This part is the body of a 250 W, two-pole, 24 V motor, and the return path for its magnets' flux. Lengths count from its front end.

- Two magnet arcs, 126.7 mm outside and 60 mm long, are bonded inside. Each pole gives 2.3 mWb, and half returns through each side.
- The armature runs 0.75 mm inside the magnets.
- A shield closes each end. Their shoulders stand 113.5 mm apart; each has a spigot 134.94 mm in diameter and 4 mm long.
- At the bottom, a lug 6 mm wide runs 3.5 mm beyond each spigot, between radii of 63 and 66.2 mm. It must hold the angle within 0.2°.
- The base has a saddle of 70 mm radius. Its four M6 screws sit at 66 and 88 mm, 15° either side of the bottom.
- Starting torque reacts with up to 13.2 N m.
- Dust and splashing water, -20 to 40 °C.
- 12,000 a year.

The flux needs steel all the way round, so the shell is a length of mild steel tube, turned inside and painted. Between a 127 mm bore and the 70 mm saddle the wall is 6.5 mm. Over the 104.5 mm between the registers it carries 1.15 mWb / (6.5 x 104.5 mm²) = 1.7 T. A 4 mm wall would need 2.75 T, which steel won't carry.

The magnets' seat and both 135 mm registers are bored in one chucking. The shields then centre the armature on the magnets, and the 0.75 mm gap stays even. The registers are 4.5 mm deep for 4 mm spigots, so the shields seat on the tube's ends.

A notch 6.4 mm wide in each register's shoulder takes the lug. Its 0.2 mm of play a side, at 66 mm radius, is 0.17°. It stops at 66.8 mm radius, inside the register, whose thin wall stays whole.

The M6 holes are tapped straight through, with 6.5 mm of thread.

CAD program (OpenSCAD, mm):

```openscad
// Shell. The origin is at the middle of its length; the front end is at z = 56.75, and the bottom faces -y.
// SHELL_FRONT, MIDDLE and BASE_AT count from the motor's mounting face, 26.5 mm ahead of the front end, forward positive.

$fn = 192;

BODY_D = 140; SHELL_L = 113.5; SHELL_FRONT = -26.5;
SHELL_BORE = 127; REGISTER_D = 135; REGISTER_L = 4.5; CHAMFER = 0.5;  // all three are bored in one chucking
INDEX_ANGLE = 270;
INDEX_R = 66.2;
INDEX_LUG = [3.2, 6];
INDEX_NOTCH_R = INDEX_R + 0.6;
INDEX_NOTCH_W = INDEX_LUG[1] + 0.4;
INDEX_NOTCH_L = 4;
INDEX_CORNER = 1.6;
BODY_R = BODY_D / 2;
MIDDLE = SHELL_FRONT - SHELL_L / 2;
BASE_AT = -103.5;
BASE_SCREWS = [for (x = [-11, 11], angle = [-15, 15]) [x, angle]];
eps = 0.01;

// A place that faces outward from the axis, with its y along the axis.
module radial(angle, radius, z) {
    rotate([0, 0, angle]) translate([radius, 0, z]) rotate([90, 0, 90]) children();
}

module rounded_rectangle(size, r) {
    offset(r = r) offset(delta = -r) square(size, center = true);
}

end = SHELL_L / 2;
bore = SHELL_BORE / 2;
seat = REGISTER_D / 2;
half = [
    [bore, end - REGISTER_L], [seat, end - REGISTER_L], [seat, end - CHAMFER], [seat + CHAMFER, end],
    [BODY_R - CHAMFER, end], [BODY_R, end - CHAMFER]
];

difference() {
    rotate_extrude()
        polygon(concat(half, [for (i = [len(half) - 1 : -1 : 0]) [half[i][0], -half[i][1]]]));

    for (side = [1, -1])
        rotate([0, 0, INDEX_ANGLE])
            translate([INDEX_NOTCH_R - 5, 0, side * (end - REGISTER_L)])
                linear_extrude(height = 2 * INDEX_NOTCH_L, center = true)
                    rounded_rectangle([10, INDEX_NOTCH_W], INDEX_CORNER);

    for (screw = BASE_SCREWS)
        radial(270 + screw[1], BODY_R, BASE_AT + screw[0] - MIDDLE)
            translate([0, 0, -10]) cylinder(r = 3, h = 10 + eps);  // M6
}
```
